When our fuse link clears a short circuit, an arc burns in sand about 10 mm from the thin copper floor of each end cap. I need something that shields that floor for those milliseconds.

It goes inside the cap. The floor is flat for 18.3 mm across, then curves up at 1.5 mm radius into a 21.3 mm bore. On the other side lie two folded copper strip ends, 0.15 mm thick, on a plate with an opening that reaches 6.9 mm from the axis. The cap is pressed home until your part stops it against those ends, so the thickness counts towards the link's length: 0.6 mm at most. It must not soften in service, at up to about 200 °C. Sand grains are 0.3 mm and up. Quantity: 600,000 a year.

Mica stands the heat, insulates and does not soften, so it can be both shield and stop. A plastic film would char, and would creep under the cap's pressure.

The shape is a plain round, cut from sheet on a steel-rule die. At 18 mm across it lies on the flat of the floor with 0.16 mm to spare all round, so the cap's curved corner centres it. Anything over 18.3 mm would ride up the curve and hold the cap off. It covers the opening in the plate with 2.1 mm to spare at the furthest corners.

The sheet is 0.5 mm thick, inside the 0.6 mm allowed. The disc rests on the strip ends and leaves a 0.15 mm gap beside them, too narrow for the sand to run into.

The part in build123d (millimetres):

```python
"""Heat disc."""

from build123d import *

DISC_D, DISC_T = 18, 0.5

with BuildPart() as disc:
    with BuildSketch():
        Circle(DISC_D / 2)
    extrude(amount=DISC_T)

result = disc.part
```
